Each of a robot sweeper's two side brushes hangs on an upright spindle that a belt drives from the top. Take the downward thrust face of the plastic tower as zero. The tower has a bearing 4.55 mm in bore from 0 to 6 above it and another of 3.15 from 30 to 34. A pulley with a blind bore of 2.95 sits above, from 34.4 to 38.8, and the belt pulls at 38.1 with up to 2 N. Below, the brush's top face lies at -1.4. Its hexagon socket is 5.3 across flats and 6.7 deep, and two sprung fingers, 4.3 apart, catch at -3.0. The owner pulls the brush off by hand. Torque reaches 9 mN m at 110 rpm, in dust and hair. 400,000 are needed a year.

The spindle has to carry a removable brush at one end and a pressed pulley at the other, 46.4 mm overall. Steel headed from wire gives the hexagon and collar without milling, which matters at 400,000 a year.

The hexagon is 5 mm across flats and 4.6 long, with a tapered tip that finds the socket. Behind it a neck of 4.1 mm, 1.6 long, takes the fingers. Heading can't form it, so it is turned. A collar of 7 x 1.2 mm lies between brush and tower and takes upward thrust, with 0.2 of play.

The lower journal is 4.4 mm, since knocks on the brush arrive there. Above it the shank drops to 3 mm. The belt pulls 4.1 mm above the top bearing, so the stress is 2 x 4.1 x 32 / (π x 3³) = 3 MPa. The upper end stops the pulley's blind bore, and a knurl below it holds the pulley. On a plain shank friction alone would have to carry the 9 mN m, and it fades as the pulley's acetal creeps. The knurl has 20 grooves, 0.15 deep, from 35 to 38 above the thrust face. It is 3.0 mm over its crests, so that it grips the 2.95 bore yet passes up through the 3.15 bearing. Rolling raises the crests, so the shank is first turned down to 2.9 mm there, along with the neck.

The model, in build123d:

```python
"""Brush spindle, upright as fitted. z = 0 is the collar's underside, 1.4 below the tower's thrust face."""

import functools
import math
from build123d import *

DRAFT = 1
LEAD = 0.3  # lead-in of bores and spigots
WELL_Z = 31.6
TAKE_OFF_Z = 15.6
TAKE_OFF_H = 6
BRUSH_Z = 3
BRUSH_HUB_H = 9
HEX_AF, HEX_L, COLLAR_D, COLLAR_T, SPINDLE_JOURNAL, SPINDLE_D = 5, 6.2, 7, 1.2, (4.4, 6), 3
NECK_D = 4.1
NECK_L = 1.6
KNURL_Z, KNURL_GROOVES, KNURL_DEPTH = (36.4, 39.4), 20, 0.15  # rolled on a shank turned to 2.9
PULLEY_TOP = WELL_Z + TAKE_OFF_Z + TAKE_OFF_H
PULLEY_FLOOR = 1
CUT, KEEP = Mode.SUBTRACT, Mode.INTERSECT


def figure(points, rounds=None):
    """A closed outline; rounds gives the radius at some of its corners."""
    if sum(a[0] * b[1] - a[1] * b[0] for a, b in zip(points, [*points[1:], points[0]])) < 0:
        corners = points[::-1]
    else:
        corners = points
    with BuildSketch() as s:
        Polygon(*corners, align=None)
        for radius in set((rounds or {}).values()):
            spots = [points[k] for k, r in rounds.items() if r == radius]
            fillet([v for v in s.vertices() if any(math.dist((v.X, v.Y), spot) < 1e-4 for spot in spots)], radius)
    return s.sketch


def prism(outline, z0, z1, draft=DRAFT, mode=Mode.ADD):
    """Extrudes an outline from z0 to z1; its draft narrows it toward z1."""
    faces = [f if f.normal_at().Z > 0 else -f for f in outline.faces()]
    body = extrude(faces, abs(z1 - z0), taper=draft, mode=Mode.PRIVATE)
    add((body if z1 > z0 else body.mirror(Plane.XY)).moved(Pos(0, 0, z0)), mode=mode)


def turned(points, rounds=None, mode=Mode.ADD):
    """Revolves a (radius, height) profile about z."""
    add(revolve(Plane.XZ * figure(points, rounds), Axis.Z, mode=Mode.PRIVATE), mode=mode)


SPINDLE_Z = BRUSH_Z + BRUSH_HUB_H
SPINDLE_L = PULLEY_TOP - PULLEY_FLOOR - SPINDLE_Z
SPINDLE = [(COLLAR_D / 2, 0), (COLLAR_D / 2, COLLAR_T), (SPINDLE_JOURNAL[0] / 2, COLLAR_T), (SPINDLE_JOURNAL[0] / 2, COLLAR_T + SPINDLE_JOURNAL[1] - 0.5),
           (SPINDLE_D / 2, COLLAR_T + SPINDLE_JOURNAL[1] + 1), (SPINDLE_D / 2, SPINDLE_L - LEAD), (SPINDLE_D / 2 - LEAD, SPINDLE_L), (0, SPINDLE_L)]


def hexagon(across_flats):
    with BuildSketch() as s:
        RegularPolygon(across_flats / 2, 6, major_radius=False)
    return s.sketch


@functools.cache
def make_brush_spindle():
    with BuildPart() as p:
        prism(hexagon(HEX_AF), -HEX_L, 0, 0)
        turned([(0, -HEX_L), (HEX_AF / 2 - LEAD, -HEX_L), (HEX_AF / 2 + 0.5, 0.8 - HEX_L), (HEX_AF / 2 + 0.5, 0), (0, 0)], mode=KEEP)
        turned([(NECK_D / 2, -NECK_L), (HEX_AF, -NECK_L), (HEX_AF, 0), (NECK_D / 2, 0)], mode=CUT)
        turned([(0, 0), *SPINDLE])
        # Knurl that holds the pulley; its crests keep the shank's diameter, so that they pass the top bearing
        r = SPINDLE_D / 2
        with PolarLocations(0, KNURL_GROOVES):
            prism(figure([(r - KNURL_DEPTH, 0), (r + 0.05, -KNURL_DEPTH - 0.05), (r + 0.05, KNURL_DEPTH + 0.05)]), *KNURL_Z, 0, CUT)
    return p.part


result = make_brush_spindle()
```
